- Carries 50 L of spray liquid between a drone's side rails; 300 a year.
- Datum: ground, on the centre plane; y rearward from the rotors' middle + 8 mm, z up (mm).
- Rails: inner faces x ±160, 70 high; their centreline passes (y -8, z 517.5) and rises 10.5° rearward. Distances s run along it from there.
- Load cells, x ±175: tops 51 above the centreline at s -105, 85 at s 50. Up to 250 N each. The rear pair stand on saddles 30 wide, 72 long and 34 high.
- Retainers, 3 thick and 90 long, under the rails at s -10, reach in to x ±140.5 at their rear ends and ±144.5 at their front ends, where the full tank bulges. They must not carry weight.
- Filler: 95 mm hole at (93, 22), on top. Outlet: 18 mm, facing rearward at (0, -72, 128). Level sensor: flat at (131, -155, 146), facing outward at 45°.
- Room: battery from y 122; below the rails, y -200 forward; above, y -246 and x ±210, less the front corners, which the nose cover's edge cuts off from (±112, -246) to (±205, -161); top z 800.
- Farm chemicals, sun.

At 300 a year a blow mould for 50 L doesn't pay, so the tank is rotationally moulded in HDPE, which stands up to farm chemicals. The process wants an even wall and round edges: 3.5 mm, with 7 mm corners. The model leaves all edges of the grooves, flutes and panels, the outer edges of the pockets and the creases in the body's inside corners sharp. Moulded so, the wall would come out uneven there, so a note on the mould's drawing rounds them to 3 mm.

Below the rails the body is 298 mm wide, which leaves 11 mm a side. Above them it widens to 374 mm. The shoulders so formed rest on the load cells and clear the rails by at least 12 mm elsewhere, so all the weight goes through the cells.

A pocket 10 mm deep in each side takes a retainer, which stops the tank with at least 1.5 mm of play, so that it doesn't disturb the weighing. The pocket's bottom lies 4 mm under the retainer for the sake of the 4 mm round along it. With the bottom 2.5 mm higher, that round would come within 0.5 mm of the retainer's lower inner edge, and touch it once the full tank bulges 0.6 mm there. As it is, the retainer stays clear until the tank bulges 1.5 mm.

The floor falls toward a sump at z 106, where the outlet sits, so little liquid is left behind.

Large flat walls would bulge. Grooves 4 mm deep stiffen the front, round flutes the back, and sunken panels the sides. The mould parts lengthways through the raised hump on top, and the filler and outlet are cut afterwards.

The model, in CadQuery:

```python
"""Tank."""

from math import radians, tan
import cadquery as cq

SIDES = (1, -1)
FRONT, REAR = -1, 1
FRAME_Y, FRAME_Z = -8, 517.5
RAIL_H = 70
RAIL_SLOPE = 10.5
TANK_WALL, TANK_R, TANK_HALF, TANK_LOW_HALF, TANK_DECK, TANK_FRONT, TANK_BACK = 3.5, 7, 187, 149, 731, -237, 113
TANK_LOW_FRONT, TANK_SUMP_Y, TANK_BOTTOM, TANK_HUMP_X, TANK_HUMP_Z, TANK_LIFT = -173, -72, 106, -40, 775, 12
TANK_GROOVES, TANK_RECESS, TANK_COVE = [(163, 193), (225, 255), (287, 317)], 4, 4
TANK_FLUTES, FLUTE_R, FLUTE_DEPTH = (365, 465, 565), 30, 5
TANK_PANELS = [[(-111, 150), (-36, 172), (-36, 197), (-111, 226)], [(-111, 246), (-38, 216), (-38, 398), (-111, 388)]]
FILLER_AT = (93, 22)
FILLER_HOLE = 95
CELL_S = {FRONT: -105, REAR: 50}
CELL_SIZE = (26, 56, 16)
SADDLE_H = 34
SADDLE_L = 72
OUTLET_Z = 128
OUTLET_D = 18
SENSOR_AT = (131, -155, 146)
TANK_FLOOR = [(TANK_SUMP_Y, 150), (50, 184)]
RETAINER_S = -10
RETAINER_L = 90
RETAINER_T = 3
POCKET_DEPTH, POCKET_H, POCKET_R, POCKET_PLAY = 10, 30.5, 4, 1.5  # the retainers' pockets in the tank
X, Y, Z = cq.Vector(1, 0, 0), cq.Vector(0, 1, 0), cq.Vector(0, 0, 1)


def point(place, *at):
    return cq.Vector(*(place * cq.Location(cq.Vector(*at))).toTuple()[0])


def way(place, *along):
    return point(place, *along) - point(place, 0, 0, 0)


RAIL = cq.Location(cq.Vector(0, FRAME_Y, FRAME_Z), X, RAIL_SLOPE)


def rectangle(xs, ys):
    return [(xs[0], ys[0]), (xs[1], ys[0]), (xs[1], ys[1]), (xs[0], ys[1])]


def inset(outline, by):
    """A convex, counterclockwise outline with every side moved inward."""
    corners = [cq.Vector(*p) for p in outline]
    moved = []
    for before, at, after in zip(corners[-1:] + corners[:-1], corners, corners[1:] + corners[:1]):
        a, b = Z.cross(at - before).normalized(), Z.cross(after - at).normalized()
        corner = at + (a + b) * (by / (1 + a.dot(b)))
        moved.append((corner.x, corner.y))
    return moved


def recess(outline, side, x, depth, taper):
    """A plug that narrows from x towards the middle of the tank."""
    return (
        cq.Workplane("YZ", origin=(side * x, 0, 0))
        .polyline(outline).close()
        .workplane(offset=-side * depth)
        .polyline(inset(outline, depth * tan(radians(taper)))).close()
        .loft(ruled=True)
        .solids().val()
    )


def grown(solid, by):
    """The solid with every face moved outward and its edges rounded."""
    shells = solid.shell([], by).Shells()
    return cq.Solid.makeSolid(max(shells, key=lambda s: s.BoundingBox().DiagonalLength))


def flat(at, normal):
    return cq.Plane(origin=at, normal=normal)


def shifted(plane, by):
    return flat(plane.origin + plane.zDir * by, plane.zDir)


def facet(inside, a, b, c=None):
    """The plane through three corners, or through two and along X, facing away from the point inside."""
    a, b = cq.Vector(*a), cq.Vector(*b)
    normal = (b - a).cross(cq.Vector(*c) - a if c else X).normalized()
    return flat(a, normal if normal.dot(a - cq.Vector(*inside)) > 0 else normal * -1)


def twins(planes):
    flip = lambda v: cq.Vector(-v.x, v.y, v.z)
    return [*planes, *(flat(flip(p.origin), flip(p.zDir)) for p in planes if abs(p.zDir.x) > 1e-6)]


def faceted(planes, wall=0.0):
    """The body behind all the planes, a wall smaller."""
    body = cq.Workplane("XY").box(2000, 2000, 2000)
    for plane in planes:
        beyond = cq.Workplane(shifted(plane, -wall)).box(6000, 6000, 6000, centered=(True, True, False))
        body = body.cut(beyond)
    return body


SHOULDER = RAIL * cq.Location(cq.Vector(0, 0, RAIL_H / 2))


def mitre(a, b):
    """The plane through the edge of two planes that halves their angle."""
    edge = a.zDir.cross(b.zDir)
    at = b.zDir.cross(edge) * a.origin.dot(a.zDir) + edge.cross(a.zDir) * b.origin.dot(b.zDir)
    return flat(at * (1 / edge.dot(edge)), a.zDir + b.zDir)


def coves(sides, across_them):
    """Planes that ease the inside corners between walls and the face they stand on."""
    return [shifted(mitre(side, across_them), TANK_COVE) for side in sides]


def tank_parts():
    """The planes of the tank's top with its seats on the load cells, of its belly, its sump and the hump beside the filler, and of the coves between them."""
    top, belly, under = (0, -50, 650), (0, -50, 300), (-80, -50, 740)
    brow, cheek, crown, ear, jaw = (101, -223, 702), (108, TANK_FRONT, 662), (158, -130, TANK_DECK), (TANK_HALF, -125, 714), (TANK_HALF, -165, 608)
    deck, back, waist, slope = flat(crown, Z), flat((0, TANK_BACK, 0), Y), flat((0, 0, 500), Z * -1), facet(top, brow, crown)
    upper = twins([flat(cheek, Y * -1), facet(top, brow, cheek), flat(ear, X), facet(top, cheek, jaw, (*jaw[:2], 0)), facet(top, cheek, ear, jaw),
                   facet(top, brow, crown, ear), facet(top, (172, 0, TANK_DECK), ear, (TANK_HALF, 0, ear[2])), facet(top, (TANK_HALF, 70, 0), (148, TANK_BACK, 0), (148, TANK_BACK, 1)), back])
    over_rail = lambda along, lift, *normal: flat(point(SHOULDER, 0, along, lift), way(RAIL, 0, *normal))
    s, z = CELL_S[FRONT], CELL_SIZE[2]
    ledge, seat, shelf = (over_rail(0, lift, 0, -1) for lift in (TANK_LIFT, z, z + SADDLE_H))
    riser = over_rail(CELL_S[REAR] - SADDLE_L / 2 - 3, 0, 1, 0)
    cheeks = twins([flat((TANK_LOW_HALF, 0, 0), X)])
    walls = twins([flat((0, TANK_LOW_FRONT, 0), Y * -1), flat(SENSOR_AT, (1, -1, 0))]) + cheeks
    haunches = twins([facet(belly, (TANK_LOW_HALF, 48, 0), (108, TANK_BACK, 0), (108, TANK_BACK, 1))])
    floor, step = facet(belly, *((0, y, z) for y, z in TANK_FLOOR)), flat((0, TANK_SUMP_Y, 0), Y)
    sump = twins([flat((0, 0, TANK_BOTTOM), Z * -1), flat((0, 0, 200), Z), facet(belly, (84, 0, TANK_BOTTOM), (TANK_LOW_HALF, 0, 122), (84, 1, TANK_BOTTOM))]) + walls
    flanks = [flat((TANK_HUMP_X, 0, 0), X), flat((0, -126, 0), Y * -1)]
    hump = [flat((0, 0, TANK_HUMP_Z), Z), flat((0, 0, 700), Z * -1), facet(under, (-124, 0, TANK_HUMP_Z), (-170, 0, 735), (-124, 1, TANK_HUMP_Z)), facet(under, (0, 12, TANK_HUMP_Z), (0, 80, 734))]
    undersides = [[shelf], [seat, riser], [ledge, over_rail(s - 11, z, 1, -1)], [ledge, riser, over_rail(s + 11, z, -1, -1)], [seat, *coves([riser], shelf)],
                  [waist, *coves(walls + haunches, shelf)], [waist, *coves(walls, ledge), *coves(cheeks, riser)]]
    return [*([*upper, deck, slope, *planes] for planes in undersides), [*walls, *haunches, back, floor, flat((0, 0, 660), Z)], [*sump, step], [*sump, *coves([step], floor)],
            [*hump, *flanks, flat((-170, 0, 0), X * -1), flat((0, 84, 0), Y)], upper + hump + coves(flanks, deck)]


def tank_dents():
    """Stiffening grooves in the front, round flutes in the back, and in the sides panels and the retainers' pockets. A note on the mould's drawing rounds their sharp edges to 3 mm."""
    deep, y, x = TANK_RECESS, TANK_LOW_FRONT, TANK_LOW_HALF
    across = cq.Workplane("YZ", origin=(-200, 0, 0))
    dents = [
        across.polyline([(y - 6, z0 - 6), (y + deep, z0 + deep), (y + deep, z1 - deep), (y - 6, z1 + 6)]).close().extrude(400, combine=False).solids().val()
        for z0, z1 in TANK_GROOVES
    ]
    dents += [
        across.moveTo(TANK_BACK + FLUTE_R - FLUTE_DEPTH, z).circle(FLUTE_R).extrude(400, combine=False).solids().val()
        for z in TANK_FLUTES
    ]
    half, low = RETAINER_L / 2 + 2 * POCKET_PLAY, -RAIL_H / 2 - RETAINER_T - POCKET_R  # the round along the bottom lies below the retainer, and leaves it its play
    pocket = inset(rectangle((RETAINER_S - half, RETAINER_S + half), (low, low + POCKET_H)), POCKET_R - 1)
    dents += [grown(recess(pocket, k, x + 1, 1 + POCKET_DEPTH - POCKET_R, 8), POCKET_R).moved(RAIL) for k in SIDES]
    return dents + [recess(inset(panel, -1), k, x + 1, 1 + deep, 45) for k in SIDES for panel in TANK_PANELS]


def tank_core():
    """The tank with sharp edges, a corner radius smaller."""
    first, *others = tank_parts()
    core = faceted(first, TANK_R)
    for planes in others:
        core = core.union(faceted(planes, TANK_R))
    return core.solids().val()


def tank_body(core, wall=0.0):
    dents = [grown(dent, wall) if wall else dent for dent in tank_dents()]
    return grown(core, TANK_R - wall).cut(*dents).clean()


def make_tank():
    core = tank_core()
    outside, inside = tank_body(core), tank_body(core, TANK_WALL)
    filler = cq.Workplane("XY", origin=(*FILLER_AT, TANK_DECK - TANK_WALL - 1)).circle(FILLER_HOLE / 2).extrude(TANK_WALL + 2)
    outlet = cq.Workplane("XZ", origin=(0, TANK_SUMP_Y + 1, OUTLET_Z)).circle(OUTLET_D / 2).extrude(TANK_WALL + 2)
    return cq.Workplane(obj=outside).cut(cq.Workplane(obj=inside)).cut(filler).cut(outlet)


result = make_tank()
```
